Behind a robot's electronics box stands a welded aluminium frame of 25 mm square tube. Its uprights lie 186 to 211 mm either side of the centre, and its top bar 822 to 847 mm above the ground. Two radios and a navigation unit, 1.3 kg together, need a common mounting across the frame's rear face. Seen as (distance to the right, height), the radios have M4 threads at (−160, 804), (−120, 804), (131, 790) and (171, 790), and stand behind it. The navigation unit stands in front, with threads at (−141, 708) and (−109, 708). A cable tie round the left upright, at a height of 750 mm, must get past. So must the right radio's 4 mm aerial lead, which crosses from front to rear at (78, 774). Shocks reach 3 g, in rain. Build quantity is three a year.

At 3 g the units pull with only 1.3 × 9.81 × 3 = 38 N, so a flat 3 mm sheet is enough. 5052-H32 welds to the frame, and the sheet then also braces it against racking.

The panel is 408 × 135 mm. It laps 18 mm onto each upright and 13 mm onto the top bar, and leaves a strip of tube free for the weld bead. Its lower edge, at a height of 700 mm, lies just below the navigation unit's screws.

Six 4.5 mm holes take the units' screws from the opposite face. Nothing is fixed in the middle, so a 195 × 74 mm window there saves about 0.11 kg high on the vehicle and lets the aerial lead through. Its 22 mm corner radii keep the remaining border stiff. A slot beside the left upright lets the cable tie through.

Everything is cut in one pass of the laser, and the panel is painted with the frame.

CAD program (CadQuery, mm):

```python
"""Radio panel. x is the distance to the right of the robot's centre, y the height above the ground; z = 0 is the frame's rear face, and z points to the rear."""

import cadquery as cq

SIDES = -1, 1
CLEAR = {3: 3.4, 4: 4.5, 5: 5.5, 6: 6.6, 8: 9, 10: 11, 12: 12.5, 16: 16.5, 22: 22.5}
BOX_HALF = 211
FRAME_T = 3
PANEL_Z, PANEL_WINDOW = (700, 835), (-85, 110, 738, 812)
LEFT_RADIO_AT = (-140, 785)
RIGHT_RADIO_AT = (163, 776)
IMU_Y = -125
IMU_Z = (696, 716, 784, 808)
PANEL_SLOT = (30, 56, 4, -170, 763)


def rounded(length, width, radius, x=0, y=0):
    return (
        cq.Workplane("XY")
        .center(x, y)
        .rect(length, width)
        .extrude(FRAME_T)
        .edges("|Z")
        .fillet(radius)
    )


RADIO_SCREWS = [(y + s * 20, z) for y, z in ((LEFT_RADIO_AT[0], 804), (RIGHT_RADIO_AT[0] - 12, 790)) for s in SIDES]
IMU_SCREWS = [(IMU_Y + s * 16, IMU_Z[1] - 8) for s in SIDES]

y0, y1, z0, z1 = PANEL_WINDOW
panel = (
    rounded(2 * BOX_HALF - 14, PANEL_Z[1] - PANEL_Z[0], 3, 0, sum(PANEL_Z) / 2)
    .cut(rounded(y1 - y0, z1 - z0, 22, (y0 + y1) / 2, (z0 + z1) / 2))
    .cut(rounded(*PANEL_SLOT))
    .faces(">Z")
    .workplane(origin=(0, 0, 0))
    .pushPoints(RADIO_SCREWS + IMU_SCREWS)
    .hole(CLEAR[4])
)

result = panel
```
